Between the shoulder and elbow of a 5 kg robot arm runs one straight member, and its bending shows directly at the tool.
- At each end a metal end piece plugs in: spigot Ø79.94, 22 mm long, glued, with a Ø86 shoulder that the member must meet flush.
- The two shoulders stand 227.2 mm apart.
- Each spigot has a 3 mm pin, 3 mm from its shoulder and 1.1 mm proud, which must set the angle. The two pins are in line.
- Load: 150 N m of bending at peak.
- A lead runs through the middle, and straps hold a cable to the outside.
- Indoor use, touched by people.
- 4,000 a year.

Stiffness for its mass decides, so this is a round tube as wide as the end pieces allow: Ø86 with a 4 mm wall, in 6061-T6. A Ø60 tube of the same wall would bend three times as much. The section is constant, so extruded tube is sawn to 227.2 mm and only its ends are machined.

Each end is bored to Ø80 for 23 mm, which gives the spigot a 0.03 mm glue line and 1 mm of spare depth. The wall there is 3 mm, and 150 N m stresses it to about 10 MPa. Even if the whole 150 N m came as twist, the glue would see 0.7 MPa.

A keyway at each end, 3.02 mm wide, 1.5 mm deep and 7 mm long, takes the pin. Both are cut on one line, so the end pieces can't be glued in askew.

The model, in CadQuery:

```python
"""Upper tube."""

import cadquery as cq

UPPER_ARM = 425
SHOULDER_OFFSET = 137.8
LEAD_IN = 0.5


class Large:
    """Base, shoulder and elbow."""
    plane = SHOULDER_OFFSET / 2


UPPER_R = 43
TUBE_WALL = 4
TUBE_SEAT = 3
UPPER_FLARE = 30
SPIGOT = 22
KEYWAY = (3.02, 1.5, 7)
KEYWAY_CUTTER = 1.5


def tube_seat(r, wall=TUBE_SEAT, depth=SPIGOT + 1):
    """The bored end of a tube, by depth from its face."""
    return [(r - wall + LEAD_IN, 0), (r - wall, LEAD_IN), (r - wall, depth), (r - TUBE_WALL, depth)]


UPPER_LENGTH = UPPER_ARM - 2 * (Large.plane + UPPER_FLARE)
r = UPPER_R
length = UPPER_LENGTH
seat = tube_seat(UPPER_R)

width, depth, reach = KEYWAY
piece = (
    cq.Workplane("XZ")
    .polyline([(r, 0), (r, length), *[(x, length - z) for x, z in seat], *seat[::-1]])
    .close()
    .revolve(360, (0, 0), (0, 1))
)
keyway = (
    cq.Workplane("XY")
    .box(2 * depth, width, reach, centered=(True, True, False))
    .edges("|Z")
    .fillet(KEYWAY_CUTTER / 2)
)
for start in (0, length - reach):
    piece = piece.cut(keyway.translate((r - TUBE_SEAT, 0, start)))

result = piece
```
